Design the toothed ring that drives the track chain of a 20 kg stair-climbing robot. Two go on every wheel, 24 a year in all.

The chain is 06C: pitch 9.525 mm, rollers 5.08 mm, 4.78 mm between the inner plates. It must run on a pitch circle of 85.1 mm, and wraps the wheel by only 61°.

The ring seats against the flat end of a drum 72 mm across. There the drum has a pilot of 49.96 mm, and three M4 threads on a radius of 30 mm, evenly spaced.

Wheel torque is 7 N m in lasting use and 14 N m at peak, in both directions, with grit about. Keep the mass low.

A pitch circle of 85.1 mm with this chain means 28 teeth: 9.525 / sin(180°/28) = 85.07. At 14 N m the chain pulls 14 / 0.0425 = 330 N. About four teeth share it, but even one alone would see only 330 / (4 × 5.08) = 16 MPa under its roller.

That allows aluminium, and I choose 7075-T6 for its hardness against grit. The ring is 4 mm thick, 0.39 mm clear of the chain's plates on each side.

The blank is laser-cut. Teeth and the 50 mm bore are then milled in one set-up, so the teeth run true to the pilot. The roller seats have a radius of 2.65, a little over the roller's 2.54, and the tips stand 2.6 mm above the pitch circle. Three 4.5 mm holes take the M4 screws.

The teeth can't be square-sided up to their tips. When the robot turns on the spot the chain is pushed sideways, and if it came in more than 0.39 mm off line, its plates would land on such tips and it could climb off. So before the teeth are milled, both faces of the blank get a turned bevel, from nothing at the pitch circle to 1 mm deep at the tips. The tips are then 2 mm thick and enter a chain that is up to (4.78 - 2) / 2 = 1.39 mm off line, and the roller seats keep their full 4 mm.

The model, in CadQuery:

```python
"""Sprocket."""

import math
import cadquery as cq

PITCH = 9.525
BIG_TEETH = 28
BIG_R = PITCH / 2 / math.sin(math.pi / BIG_TEETH)
SPROCKET_T = 4
TOOTH_SEAT_R, TOOTH_RISE = 2.65, 2.6
TIP_BEVEL = 1  # its depth at the tips, on each face
WHEEL_PILOT_D = 50
WHEEL_SCREW_R = 30
CLEAR = {2.2: 2.6, 2.9: 3.4, 3: 3.4, 4: 4.5, 5: 5.5}  # clearance hole of each screw


def polar(r, angle):
    return cq.Vector(r * math.cos(math.radians(angle)), r * math.sin(math.radians(angle)))


def sprocket_outline(teeth):
    """A roller seat on +x; each flank is an arc about the next seat."""
    step, r = 360 / teeth, PITCH / 2 / math.sin(math.pi / teeth)
    tip, flank = r + TOOTH_RISE, PITCH - TOOTH_SEAT_R
    land = math.degrees(math.acos((r * r + tip * tip - flank * flank) / (2 * r * tip))) - step / 2

    def toward(p, q):
        return p + (q - p).normalized() * TOOTH_SEAT_R

    def between(p, q, centre):
        return centre + ((p + q) * 0.5 - centre).normalized() * flank

    first = toward(polar(r, 0), polar(r, -step))
    outline = cq.Workplane("XY").moveTo(first.x, first.y)
    for a in (step * k for k in range(teeth)):
        seat, after = polar(r, a), polar(r, a + step)
        end, next_start = toward(seat, after), toward(after, seat)
        top = [polar(tip, a + step / 2 + s * land) for s in (-1, 0, 1)]
        outline = (
            outline.threePointArc(polar(r - TOOTH_SEAT_R, a), end)
            .threePointArc(between(end, top[0], after), top[0])
            .threePointArc(top[1], top[2])
            .threePointArc(between(top[2], next_start, seat), next_start)
        )
    return outline.close()


sprocket = sprocket_outline(BIG_TEETH).extrude(SPROCKET_T)

# bevels that lead the chain on; each starts at the pitch circle
for z, s in ((0, 1), (SPROCKET_T, -1)):
    bevel = (
        cq.Workplane("XZ")
        .polyline([(BIG_R + u * TOOTH_RISE, z + s * v * TIP_BEVEL) for u, v in ((-0.5, -0.5), (1.5, -0.5), (1.5, 1.5))])
        .close()
        .revolve(360, (0, 0, 0), (0, 1, 0))
    )
    sprocket = sprocket.cut(bevel)

sprocket = (
    sprocket.faces(">Z")
    .workplane(origin=(0, 0, SPROCKET_T))
    .hole(WHEEL_PILOT_D)
    .polarArray(WHEEL_SCREW_R, 0, 360, 3)
    .hole(CLEAR[4])
)

result = sprocket
```
